Between the rubber bulb of a hand air pump and its delivery hose sits a body that houses the outlet valve and carries a bleed valve. Datum is the bulb's end face. The bulb's neck has a 7.2 mm bore and a 12 mm outside. The hose is 4 x 7.5 mm, held by a 5 mm band pinched to 7.2 mm bore, and may be pulled with 50 N. The outlet valve is a rubber sleeve 4.2 mm across and 8 mm long with a lip of 6.2 x 2.4 mm at its bulb end; a plastic retainer, 6.3 mm across and 2 mm thick, must keep it pressed in for good. The bleed valve's boss, 5.4 mm across, stands square to the axis 6 mm from the datum on the hose side, with its foot 2 mm off the axis, and must draw air from behind the outlet valve. Pressure is 40 kPa; 20,000 a year.

The retainer has to stay for good, so I roll a thin rim over it. That asks for ductile brass, C260, turned and drilled from bar. The rim closes the 6.5 mm pocket to 5.5 mm, which overlaps the retainer by 0.4 mm all round.

The pocket is 4.0 mm deep for 4.4 mm of retainer and lip, so the lip is squeezed by 0.4 mm and seals. Beyond it a 5 mm chamber gives the sleeve 0.4 mm on each side and room at its tip to open. A 2 mm passage leads on to the hose.

The bleed socket is 5.5 mm across, which leaves 0.05 mm round the boss for solder. A 1.5 mm cross hole joins it to the passage beyond the chamber. Nickel plating follows the soldering.

The shank for the bulb is 10 mm long with two ridges of 9 mm, stretching the neck by 25%, and a 10 mm shoulder stops it. The hose end has three teeth of 5.2 mm.

CAD program (CadQuery, mm):

```python
"""Valve body."""

from math import radians, tan
import cadquery as cq

BARB_D, BARB_CREST, BARB_L, BARB_PITCH, BARB_TEETH = 4.6, 5.2, 11, 3, 3
LAND = 0.2
BODY_D = 10
BODY_L = 12.5
BODY_R = 0.5
BLEED_AT = 6
SHANK_D, SHANK_CREST, SHANK_L, SHANK_PITCH, SHANK_TEETH = 8.4, 9, 10, 4, 2
AIR_BORE = 2
POCKET_D = 6.5
CHAMBER_D = 5
OUTLET_DEPTH = 11
RETAINER_L = 2
SLEEVE_LIP_L = 2.4
LIP_SQUEEZE = 0.4
POCKET_DEPTH = RETAINER_L + SLEEVE_LIP_L - LIP_SQUEEZE
DRILL_POINT = 118
SOCKET_D = 5.5
SKIRT_D = 8.5
BOSS_FOOT = 2
KNOB_BORE = 7.5
BLEED_BORE = 1.5
RIM = (SKIRT_D - KNOB_BORE) / 2


def ridges(root, crest, tip, pitch, count):
    """Saw teeth as (radius, z), from the tip at z = tip; a negative pitch runs toward -z."""
    way, back = (1 if pitch > 0 else -1), (crest - root) / 2
    points = [(root / 2 - LAND, tip)]
    for k in range(1, count + 1):
        z = tip + k * pitch
        points += [(crest / 2, z - way * (back + LAND)), (crest / 2, z - way * back), (root / 2, z)]
    return points


def drilled(d, mouth, bottom):
    """Half section of a blind hole along z that ends in the drill's point."""
    point = d / 2 / tan(radians(DRILL_POINT / 2)) * (1 if bottom > mouth else -1)
    return [(0, mouth), (d / 2, mouth), (d / 2, bottom), (0, bottom + point)]


tip = -BODY_L - BARB_L
teeth = ridges(BARB_D, BARB_CREST, tip, BARB_PITCH, BARB_TEETH)
shank = ridges(SHANK_D, SHANK_CREST, SHANK_L, -SHANK_PITCH, SHANK_TEETH)
body = (
    cq.Workplane("XZ")
    .polyline([(0, tip), *teeth, (BARB_D / 2, -BODY_L), (BODY_D / 2, -BODY_L), (BODY_D / 2, 0),
               (SHANK_D / 2, 0), *shank[::-1], (0, SHANK_L)])
    .close()
    .revolve(360, (0, 0, 0), (0, 1, 0))
    .edges(cq.selectors.RadiusNthSelector(-1)).edges("<Z")
    .fillet(BODY_R)
)

# air passage, and the room of the outlet valve
body = (
    body.copyWorkplane(cq.Workplane("XY", origin=(0, 0, SHANK_L)))
    .pushPoints([(0, 0)])
    .cboreHole(AIR_BORE, POCKET_D, POCKET_DEPTH)
)
chamber = (
    cq.Workplane("XZ")
    .polyline(drilled(CHAMBER_D, SHANK_L, SHANK_L - OUTLET_DEPTH))
    .close()
    .revolve(360, (0, 0, 0), (0, 1, 0))
)
body = body.cut(chamber)

# rim at the shank's end, as rolled in over its retainer
rim = (
    cq.Workplane("XY", origin=(0, 0, SHANK_L))
    .circle(POCKET_D / 2 + RIM)
    .circle(POCKET_D / 2 - RIM)
    .extrude(RIM)
    .faces(">Z").edges(cq.selectors.RadiusNthSelector(-1))
    .fillet(0.8 * RIM)
)
body = body.union(rim)

# socket of the bleed boss
body = (
    body.copyWorkplane(cq.Workplane("YZ", origin=(BODY_D / 2, 0, -BLEED_AT)))
    .pushPoints([(0, 0)])
    .cboreHole(BLEED_BORE, SOCKET_D, BODY_D / 2 - BOSS_FOOT, BODY_D / 2)
)

result = body
```
